At each end of a rover, a suspension hub ends in an open aluminium barrel, 48 mm outside and 40 mm inside, facing outward between the wheels, where thrown stones can hit it. Motor cables turn inside it, through two 18 mm holes that break into the bore from about 10 mm below the rim. The barrel needs a lid that keeps out ash and rain, takes knocks, and can be taken off with hand tools to reach the cables and the screws behind them. The hub swings with the wheels, so the lid must not work loose. Four are made a year.

A turned lid with a spigot fits the barrel without any screw. Silicone sealant between the flange and the barrel's 4 mm wide rim both holds and seals it, yet can be cut to open the hub. The spigot is 39.9 mm in the 40 mm bore and only centres the lid. No blade reaches the 0.05 mm gap round it, so it gets no sealant: the bead is laid along the rim's outer edge. The spigot stays dry, as grease wiped onto the rim would keep the silicone from holding. It is 5 mm long, so it ends well above the cable holes, and it is hollowed to 37 mm to leave the cables room.

The flange is 50 mm across and stands 1 mm over the barrel all round. Water drips off it, and a blade finds an edge to lift. The face is dished inside a raised rim, which stiffens the edge of the 1.7 mm floor.

6061 takes a dent where plastic might crack. Turning makes spigot, flange and dish on one axis. The paint is kept off the fitting faces.

CAD program (build123d, mm):

```python
"""Node cap."""

from build123d import *

NODE_CAP = [(37, -5), (39.9, -5, .4), (39.9, 0), (50, 0), (50, 2), (45, 4.5), (42, 4.5), (38, 3.2), (0, 3.2), (0, 1.5), (37, 1.5)]


def corners(profile):
    """A turned profile as (radius, z) points, with its chamfers cut."""
    points, out = [Vector(p[0] / 2, p[1]) for p in profile], []
    for k, (p, here) in enumerate(zip(profile, points)):
        ends = [here + (points[i] - here).normalized() * p[2] for i in (k - 1, (k + 1) % len(points))] if len(p) > 2 else [here]
        out += [(round(v.X, 4), round(v.Y, 4)) for v in ends]
    return out


def outline(points, radius=0, plane=Plane.XY, grow=0):
    """A polygon with rounded corners."""
    if sum(a[0] * b[1] - a[1] * b[0] for a, b in zip(points, [*points[1:], points[0]])) < 0:
        points = points[::-1]
    with BuildSketch(plane) as sketch:
        Polygon(*points, align=None)
        if grow:
            offset(amount=grow, kind=Kind.INTERSECTION)
        if radius:
            fillet(sketch.vertices(), radius + grow)
    return sketch.sketch


def turn(profile, mode=Mode.ADD):
    revolve(outline(corners(profile), plane=Plane.XZ), Axis.Z, mode=mode)


profile = NODE_CAP

with BuildPart() as piece:
    turn(profile)

result = piece.part
```
